Design the standing shaft of an oil-filled track roller. Measure x from the roller's middle and height from its axis.

- Bushes, 44.92 mm bore, turn on it at 204 rpm from x = 12 to 46 mm each side.
- Collars, 40 mm bore, slide on from the ends and must stop at x = 46.15 mm. An O-ring, 34.4 × 3.1 mm, seals each bore between x = 55 and 70 mm.
- A 3.5 mm lock wire, centred at x = 109 mm, lies half in the collar and half in the shaft, reaching in to radius 18.35 mm.
- Frame pads from x = 76 mm outward lie level with the collars' faces, 12 mm above the axis. They must clamp the shaft and stop it turning.
- Oil goes in through either end, closed by M14 × 1.5 plugs with 18 mm washers, and must reach the chamber within x = ±12 mm and both bushes.

Worst load: 27 kN upward on one bush, 3 kN on the other. We need 20,000 a year.

The frame reaction at the worse end is about 18.7 kN. Taken at x = 93 mm, near the middle of the flat, it bends the 39.3 mm relief beside the journal to 18.7 kN × 47 mm / 5,900 mm³ = 149 MPa. Quenched and tempered C45 bar carries that.

The journal is 44.65 mm, giving 0.27 mm of play. Its ends form the collars' shoulders, and the reliefs let the grinding wheel run out. The 39.95 mm ends carry O-ring grooves 35.2 mm across, which squeeze the cord 23%; their roots have 1 mm radii.

The end flats stand 12.05 mm above the axis, so the pads nip the shaft before the collars. Both are milled in one setting to lie in one plane. A 12.5 mm bore and a 6 mm cross hole carry the oil. A flat 0.8 mm deep along the journal's top, away from the vertical load, feeds the bushes.

Induction hardening covers the journal and O-ring grooves; the threads and lock grooves stay soft.

The part in CadQuery (millimetres):

```python
"""Shaft."""

import cadquery as cq

FLANGE_D = 150
SEAL_X, SEAL_GAP = 53.5, 3  # plane of the sealing faces, gap between the housings
HOUSING_DEPTH = 10
MOUTH_X = SEAL_X - SEAL_GAP / 2
FLOOR_X = MOUTH_X - HOUSING_DEPTH
BUSH_BORE = 45
BUSH_FLANGE_T = 4
END_PLAY = 0.3  # with the collars on the shaft's shoulders
SHAFT_X, TIP_CHAMFER, COLLAR_BORE = 115.5, 1, 40
FLAT_H, FLAT_X, FLAT_R = 12, 71, 4  # the flats bear on the track frame, which keeps the shaft from turning
SHAFT_FLAT_H = FLAT_H + 0.05  # just proud of the collars' faces, so that the bolts nip the shaft
COLLAR_PLAY, BUSH_PLAY = 0.05, 0.35  # pressing the bush in takes 0.08 off its play
END_D, JOURNAL_D = COLLAR_BORE - COLLAR_PLAY, BUSH_BORE - BUSH_PLAY
OIL_FLAT_H = JOURNAL_D / 2 - 0.8
SHOULDER_X = FLOOR_X + BUSH_FLANGE_T + END_PLAY / 2  # sets end play and seal gap
RELIEF_W, RELIEF_D, RELIEF_R = 3.5, 39.3, 0.8  # run-out for the grinding wheel
O_RING_X = 64
O_GROOVE_D, O_GROOVE_W, O_GROOVE_R = 35.2, 4.2, 1  # round roots, within the hardened skin
OILWAY_D, CROSS_HOLE_D, TAP_DEPTH = 12.5, 6, 22
WASHER_SEAT_D, PORT_X = 18.5, SHAFT_X - 1  # sunk seat that centres the plug's washer
WIRE_D = 3.5
WIRE_X = 109
LOCK_W, LOCK_DEPTH = 4, 1.85
LOCK_GROOVE_D = COLLAR_BORE - 2 * LOCK_DEPTH
SHAFT_LOCK_X = WIRE_X + WIRE_D / 2 - LOCK_W / 2
COLLAR_X = 124.5
PLUG_THREAD = 14


def section(outline):
    """The closed outline as a wire, with its corners rounded."""
    wire = cq.Wire.makePolygon([cq.Vector(x, y, 0) for x, y, _ in outline], close=True)
    for x, y, radius in outline:
        if radius:
            corner = cq.selectors.NearestToPointSelector((x, y, 0)).filter(wire.Vertices())
            wire = wire.fillet2D(radius, corner)
    return wire


def turned(outline):
    """The outline's section, revolved about the shaft's axis."""
    return cq.Workplane(obj=section(outline)).toPending().revolve(360, (0, 0, 0), (1, 0, 0))


def shaft_groove(x, width, bottom_d, corner):
    return [(x + width / 2, END_D / 2 + 1, 0), (x + width / 2, bottom_d / 2, corner), (x - width / 2, bottom_d / 2, corner), (x - width / 2, END_D / 2 + 1, 0)]


LOCK_GROOVE, O_GROOVE = shaft_groove(SHAFT_LOCK_X, LOCK_W, LOCK_GROOVE_D, 0), shaft_groove(O_RING_X, O_GROOVE_W, O_GROOVE_D, O_GROOVE_R)
SHAFT_SEAT = [(SHAFT_X, END_D / 2 - TIP_CHAMFER, 0), (SHAFT_X - TIP_CHAMFER, END_D / 2, 0), (SHOULDER_X + RELIEF_W, END_D / 2, 0)]
SHAFT_RELIEF = [(SHOULDER_X + RELIEF_W - 1.2, RELIEF_D / 2, RELIEF_R), (SHOULDER_X, RELIEF_D / 2, RELIEF_R)]
SHAFT_JOURNAL = [(SHOULDER_X, JOURNAL_D / 2, 0.6), (0, JOURNAL_D / 2, 0)]
PORT_D = PLUG_THREAD + 0.4  # countersink of the thread
WASHER_SEAT = [(PORT_X, PORT_D / 2, 0), (PORT_X, WASHER_SEAT_D / 2, 0.25), (SHAFT_X, WASHER_SEAT_D / 2, 0)]


def flat_cutter(height):
    """All that lies above a mounting face, out from a rounded step."""
    return (
        cq.Workplane("XY", origin=(FLAT_X, 0, height))
        .box(COLLAR_X, FLANGE_D, FLANGE_D, centered=(False, True, False))
        .edges("|Y and <X and <Z")
        .fillet(FLAT_R)
    )


port = [(0, OILWAY_D / 2, 0), (PORT_X - TAP_DEPTH, OILWAY_D / 2, 0), (PORT_X - TAP_DEPTH, PLUG_THREAD / 2, 0),
        (PORT_X - (PORT_D - PLUG_THREAD) / 2, PLUG_THREAD / 2, 0), *WASHER_SEAT]
oil_flat = cq.Workplane("XY", origin=(0, 0, OIL_FLAT_H)).box(2 * SHAFT_X, JOURNAL_D, JOURNAL_D, centered=(True, True, False))
cross_hole = cq.Workplane("XZ").circle(CROSS_HOLE_D / 2).extrude(JOURNAL_D, both=True)

shaft = (
    turned(SHAFT_SEAT + SHAFT_RELIEF + SHAFT_JOURNAL + port)
    .cut(turned(LOCK_GROOVE))
    .cut(turned(O_GROOVE))
    .cut(flat_cutter(SHAFT_FLAT_H))
    .mirror("YZ", union=True)
    .cut(oil_flat)
    .cut(cross_hole)
)

result = shaft
```
